Between two upright plates, inner faces 134 mm apart, a robot's battery and wiring need a cover that also ties the plates together, lets warm air out and comes off for battery changes. Each plate has two M3 clearance holes; from the front one, the other lies 31.5 mm behind, the plate's upper edge 11.5 mm above, and the top edge of a sloping front panel 22 mm ahead and 7.7 mm above, which the cover must overlap. The panel's end flanges slope back and down from 21 mm ahead, 3 mm above, to 12.5 mm ahead, 4 mm below. A hand may press on the middle with 62 N; 2,000 a year, used indoors.

One sheet of 2 mm 5052-H32 with a cheek bent down at each end does both jobs. Clinch nuts in the cheeks let the screws come from outside, so four screws free the cover and it lifts straight out.

Its top lies 10 mm above the holes, 1.5 mm below the plates' edges. The front edge reaches 26 mm ahead of the datum and laps the panel by nearly 4 mm. The cheeks are 15 mm deep, and their front edges slope back 12 mm to clear the panel's flanges.

Seven slots, 3.2 mm wide, let air out: four long ones in two rows and three along the front lip. Only one of them crosses the centreline, where bending is greatest. 62 N over 134 mm gives 2,080 N mm on 64 mm of sheet, or 49 MPa, about a quarter of yield.

CAD program (CadQuery, mm):

```python
"""Hood.

x runs across, the front points to -y, and the top face lies on z = 0. The plates' front holes, the brief's datum, are at y = -73, z = -10.
HOOD_Z and the heights in HOOD_SCREWS count from the floor under the robot.
"""

import math

import cadquery as cq

SHEET = 2
BEND_R = 2  # inside
BEND = BEND_R + SHEET  # outside
CLINCH_SHANK = (4.2, 0.9)
INNER_X = 67  # inner face of a side plate
WEB_X = INNER_X - BEND  # where a cross plate's bends begin
DECK_SLOT_W = 3.2
HOOD_Z = 90
HOOD_Y = (-99, -31.5)
HOOD_CORNER = 5
HOOD_CHEEK = 15
HOOD_SCREWS = [(-73, 80), (-41.5, 80)]
HOOD_SLOT_ROWS, HOOD_SLOT_X = (-80, -47.5), (8, 55)
HOOD_LIP_SLOTS_Y, HOOD_LIP_SLOTS_X = -93, [(-58, -26), (-19, 19), (26, 58)]


def cross_slots(plate, spans, rows, width):
    for x0, x1 in spans:
        plate = plate.pushPoints([((x0 + x1) / 2, y) for y in rows]).slot2D(x1 - x0, width).cutBlind(-SHEET)
    return plate


def pair(span):
    return [(-span[1], -span[0]), span]


def bend(y0, y1):
    """A square bend from y0 to y1, between the web and the +x cheek."""
    diagonal = math.sqrt(0.5)
    return (
        cq.Workplane("XZ", origin=(WEB_X, y0, -BEND))
        .moveTo(0, BEND)
        .threePointArc((BEND * diagonal, BEND * diagonal), (BEND, 0))
        .lineTo(BEND_R, 0)
        .threePointArc((BEND_R * diagonal, BEND_R * diagonal), (0, BEND_R))
        .close()
        .extrude(y0 - y1)
    )


def cheek(y0, y1, depth, screws, lean=0):
    plane = cq.Workplane("YZ", origin=(INNER_X, 0, 0))
    holes = plane.pushPoints(screws).circle(CLINCH_SHANK[0] / 2).extrude(-SHEET)
    return (
        plane.polyline([(y0, -BEND), (y0 + lean, -depth), (y1, -depth), (y1, -BEND)])
        .close()
        .extrude(-SHEET)
        .edges("|X and <Z")
        .fillet(3)
        .cut(holes)
    )


y0, y1 = HOOD_Y
root_y = y0 + HOOD_CORNER

web = (
    cq.Workplane("XY")
    .polyline([
        (WEB_X - HOOD_CORNER, y0),
        (WEB_X, root_y),
        (WEB_X, y1),
        (-WEB_X, y1),
        (-WEB_X, root_y),
        (-WEB_X + HOOD_CORNER, y0),
    ])
    .close()
    .extrude(-SHEET)
    .edges("|Z and <Y")
    .fillet(2)
)
web = cross_slots(web, pair(HOOD_SLOT_X), HOOD_SLOT_ROWS, DECK_SLOT_W)
web = cross_slots(web, HOOD_LIP_SLOTS_X, [HOOD_LIP_SLOTS_Y], DECK_SLOT_W)

screws = [(y, z - HOOD_Z) for y, z in HOOD_SCREWS]
side = bend(root_y, y1).union(cheek(root_y, y1, HOOD_CHEEK, screws, lean=HOOD_CHEEK - BEND + 1))

result = web.union(side).union(side.mirror("YZ"))
```
